A servo motor's rear end encloses the holding brake and carries the rear bearing; 5,000 a year. Zero is the stator's rear face.

The stator is 58.5 mm square with relieved corners and a 54.5 mm bore, 4 mm deep. The winding's insulator fills the last 1 mm of that depth, and its 51.3 mm collar stands out 3 mm. Its four M3 screws, on a 30 mm radius, the first at 30°, stand out 8.2 mm. The brake, 49 mm across, ends at 41 mm with a 27.96 x 1.5 mm spigot and three M3 threads on a 21.5 mm radius, one on top; it reacts 3.25 N m. A flat on it, 20.5 mm below the axis, lets the motor's leads past. The 28 x 8 mm bearing starts at 43.5 mm, carries 53 N and floats against a 1 mm spring washer. At 53 mm an electronics box is centred, sealed and held by four M4 screws on a 23.5 mm radius at 45°. Two M2.5 screws, 44.6 mm apart, hold an encoder. An M3 screw in the end wall, on a 21.9 mm radius at 292°, earths the motor. Three motor and two brake leads pass through.

Brake and bearing have to share one axis, so one bore of 28.01 mm takes both: the brake's spigot at its mouth, then the bearing, then the spring washer against a 22 mm lip. The body is an A380 die casting, turned from both ends.

Its outside continues the stator's section with 0.7° of draft. The cavity narrows from 52 mm and still clears the 49 mm brake. A 54.38 mm spigot centres the front, and a 36.88 mm pilot, 2.5 mm high, centres the electronics box.

The M3 threads for the stator's screws are 10 mm deep. The brake is screwed on from behind, with the heads sunk 3.2 mm so that the box can cover them. Two openings in the 4 mm end wall pass the motor's and the brake's leads separately. Outside a 51.6 mm land the rear face lies 0.8 mm lower: the gasket goes there and the land stops its squeeze.

The model, in CadQuery:

```python
"""Rear housing. Z runs to the rear and Y up; the stator's rear face, the brief's zero, lies at z = 75.
Angles run anticlockwise from +X, seen from behind."""

import math
import cadquery as cq

STOCK = 0.5  # machining stock on the die castings
PITCH = {2: 0.4, 2.5: 0.45, 3: 0.5, 4: 0.7, 5: 0.8}  # ISO metric coarse
CLEAR = {2: 2.4, 2.5: 2.9, 3: 3.4, 4: 4.5}  # clearance holes
MOTOR_SQUEEZED = 0.8
LAND_D = 51.6
LEAD_IN = 0.4
SPIGOT_PLAY = 0.12
BEARING_SLIP = 0.01
FLANGE = 60
MOTOR, FLAT, RELIEF, RELIEF_R, EDGE_R = 58.5, 17.5, 20.6, 5, 1.2
STACK_END = 75
MOTOR_END = 128
MOTOR_DRAFT, CORE_DRAFT, POCKET_DRAFT, PIN_DRAFT, CAST_R = 0.7, 1.4, 3, 2, 0.8
TIE_R = 30
TIE_ANGLE = 30
TIE_TAP = 10
SPIGOT_D, SPIGOT_BORE, SPIGOT_H = 54.5, 52, 2.5
REAR_OD = 28
REAR_W = 8
REAR_AT = 118.5
WAVE_H = 1
END_WALL, REAR_BOSS_D, REAR_LIP_D = 4, 34, 22
REAR_PILOT_D, REAR_PILOT_H = 37, 2.5
LEAD_SLOT_X, LEAD_SLOT_Y, LEAD_SLOT_W, LEAD_SLOT_H = -3.5, -21.3, 8, 4.6
MOTOR_EARTH_R, MOTOR_EARTH_ANGLE = 21.9, 292
BRAKE_SEAT = 116
BRAKE_SCREW_R = 21.5
BRAKE_SCREW_ANGLE = 90
BRAKE_HEAD_D, BRAKE_HEAD_SUNK = 6, 3.2
BRAKE_LEAD_ANGLE = 68
TETHER_R = 22.3
FIX_R = 23.5
FIX_BOSS_D = 8
FIX_TAP = 7.5


def tan(degrees):
    return math.tan(math.radians(degrees))


def polar(radius, degrees):
    return radius * math.cos(math.radians(degrees)), radius * math.sin(math.radians(degrees))


def station(z):
    return cq.Workplane("XY", origin=(0, 0, z))


def outline(points):
    """A sketch through (x, y) or (x, y, corner radius)."""
    corners = [p[:2] for p in points]
    sketch = cq.Sketch().polygon(corners + corners[:1])
    for x, y, *radius in points:
        if radius:
            sketch = sketch.vertices(cq.selectors.NearestToPointSelector((x, y, 0))).fillet(radius[0]).reset()
    return sketch


def turned(points):
    """A round piece about Z from its (diameter, z) corners."""
    half_section = outline([(d / 2, *rest) for d, *rest in points])
    return cq.Workplane("XZ").placeSketch(half_section).revolve(360, (0, 0, 0), (0, 1, 0))


def blind_hole(thread, tapped):
    """A tapped hole that goes down from the origin: the thread, the drill's run-on and its point."""
    drill, drilled = thread - PITCH[thread], tapped + 2 * PITCH[thread]
    return turned([(0, 1), (thread, 1), (thread, -tapped), (drill, -tapped), (drill, -drilled), (0, -drilled - drill / 2 * tan(20))])


def core_pin(diameter, depth):
    """A cored hole that goes down from the origin."""
    return turned([(0, 0), (diameter, 0), (diameter - 2 * depth * tan(PIN_DRAFT), -depth), (0, -depth)])


def cast_spigot(diameter, face, tip):
    """A spigot with its stock and the fillet at its root."""
    under = face - math.copysign(1, tip - face)
    return turned([(0, tip), (diameter + STOCK, tip), (diameter + 2 * STOCK, face, CAST_R), (diameter + 2 * STOCK + 1.7, face), (diameter + 2 * STOCK + 1.7, under), (0, under)])


def quartered(points):
    """An outline from the corners of its first quadrant."""
    turn = lambda x, y, k: [(x, y), (-y, x), (-x, -y), (y, -x)][k]
    return [(*turn(x, y, k), *rest) for k in range(4) for x, y, *rest in points]


TIES = [polar(TIE_R, TIE_ANGLE + 90 * k) for k in range(4)]
FIXINGS = [polar(FIX_R, 45 + 90 * k) for k in range(4)]
BRAKE_SCREWS = [polar(BRAKE_SCREW_R, BRAKE_SCREW_ANGLE + 120 * k) for k in range(3)]
TETHERS = [(x, 0) for x in (-TETHER_R, TETHER_R)]
MOTOR_EARTH = polar(MOTOR_EARTH_R, MOTOR_EARTH_ANGLE)
BRAKE_LEADS = polar(BRAKE_SCREW_R, BRAKE_LEAD_ANGLE)
MOTOR_CORNERS = quartered([(MOTOR / 2, FLAT, EDGE_R), (RELIEF, RELIEF, RELIEF_R), (FLAT, MOTOR / 2, EDGE_R)])


def motor_body(start, end):
    """The drafted outside of the rear motor housing."""
    return station(start).placeSketch(outline(MOTOR_CORNERS)).extrude(end - start, taper=MOTOR_DRAFT)


def rear_core_pins():
    """Cored starts for the four M4 threads, and a blind pocket in each upper corner."""
    rear = MOTOR_END + STOCK
    return [core_pin(3, FIX_TAP).translate((x, y, rear)) for x, y in FIXINGS] + [core_pin(3.6, 10).translate((x, 14.2, rear)) for x in (-23.8, 23.8)]


def floor_bosses(root, top):
    """Drafted bosses for the brake and for the electronics housing, from their root forward to their top."""
    footprint = (
        station(root)
        .polarArray(BRAKE_SCREW_R, BRAKE_SCREW_ANGLE, 360, 3)
        .slot2D(12, FIX_BOSS_D - 1)
        .extrude(-1)
        .union(station(root).pushPoints(FIXINGS).circle(FIX_BOSS_D / 2).extrude(-1))
        .faces(">Z")
    )
    bosses = []
    for face in footprint.vals():
        foot = face.outerWire()
        head = foot.offset2D(-(root - top) * tan(POCKET_DRAFT), "intersection")[0]
        bosses.append(cq.Solid.makeLoft([foot, head.translate(cq.Vector(0, 0, top - root))]))
    return bosses


def rear_housing_casting():
    front, rear, floor = STACK_END - STOCK, MOTOR_END + STOCK, MOTOR_END - END_WALL
    mouth, seat_end, tip = front - SPIGOT_H, REAR_AT + REAR_W + WAVE_H - STOCK, MOTOR_END + REAR_PILOT_H
    casting = (
        motor_body(front, rear)
        .union(cast_spigot(SPIGOT_D, front, mouth))
        .union(cast_spigot(REAR_PILOT_D, rear, tip))
    )
    # room for end turns and brake, with the bearing boss on its floor
    casting = casting.cut(turned([(0, mouth), (SPIGOT_BORE, mouth), (SPIGOT_BORE - 2 * (floor - mouth) * tan(CORE_DRAFT), floor, 1),
                                  (REAR_BOSS_D + 1, floor, 1), (REAR_BOSS_D, BRAKE_SEAT), (0, BRAKE_SEAT)]))
    for boss in floor_bosses(floor + STOCK, BRAKE_SEAT):
        casting = casting.union(boss)
    casting = casting.cut(turned([(0, BRAKE_SEAT), (REAR_OD - STOCK, BRAKE_SEAT), (REAR_OD - STOCK - 2 * (seat_end - BRAKE_SEAT) * tan(POCKET_DRAFT), seat_end, 0.8),
                                  (REAR_LIP_D, seat_end), (REAR_LIP_D - STOCK, tip), (0, tip)]))
    # one way for the phase leads and one for the brake's
    casting = casting.cut(
        station(floor - 2)
        .pushPoints([(LEAD_SLOT_X, LEAD_SLOT_Y)])
        .slot2D(LEAD_SLOT_W, LEAD_SLOT_H)
        .pushPoints([BRAKE_LEADS])
        .circle(LEAD_SLOT_H / 2)
        .extrude(END_WALL + STOCK + 2, taper=POCKET_DRAFT)
    )
    for pin in rear_core_pins():
        casting = casting.cut(pin)
    return casting


tip, boss, seat_end = STACK_END - SPIGOT_H, MOTOR_END + REAR_PILOT_H, REAR_AT + REAR_W + WAVE_H
spigot, pilot, bore, far = SPIGOT_D - SPIGOT_PLAY, REAR_PILOT_D - SPIGOT_PLAY, REAR_OD + BEARING_SLIP, 2 * FLANGE
housing = (
    rear_housing_casting()
    .cut(turned([(0, tip - 1), (far, tip - 1), (far, STACK_END), (spigot, STACK_END), (spigot, tip + LEAD_IN), (spigot - 2 * LEAD_IN, tip), (0, tip)]))
    .cut(turned([(pilot, MOTOR_END), (far, MOTOR_END), (far, boss + LEAD_IN), (pilot - 4 * LEAD_IN, boss + LEAD_IN), (pilot, boss - LEAD_IN)]))
    # the gasket's seat
    .cut(turned([(LAND_D, MOTOR_END - MOTOR_SQUEEZED), (far, MOTOR_END - MOTOR_SQUEEZED), (far, MOTOR_END), (LAND_D, MOTOR_END)]))
    .cut(turned([(0, BRAKE_SEAT), (bore + 2 * LEAD_IN, BRAKE_SEAT), (bore, BRAKE_SEAT + LEAD_IN), (bore, seat_end), (0, seat_end)]))
)
for x, y in TIES:
    housing = housing.cut(blind_hole(3, TIE_TAP).rotate((0, 0, 0), (1, 0, 0), 180).translate((x, y, STACK_END)))
for x, y in FIXINGS:
    housing = housing.cut(blind_hole(4, FIX_TAP).translate((x, y, MOTOR_END)))
housing = housing.cut(
    station(MOTOR_END)
    .pushPoints(BRAKE_SCREWS)
    .circle(CLEAR[3] / 2)
    .pushPoints([MOTOR_EARTH])
    .circle(3 / 2)
    .pushPoints(TETHERS)
    .circle(2.5 / 2)
    .extrude(BRAKE_SEAT - MOTOR_END)
)
# the brake's screws lie under the electronics housing
housing = housing.cut(station(MOTOR_END).pushPoints(BRAKE_SCREWS).circle(BRAKE_HEAD_D / 2).extrude(-BRAKE_HEAD_SUNK))

result = housing
```
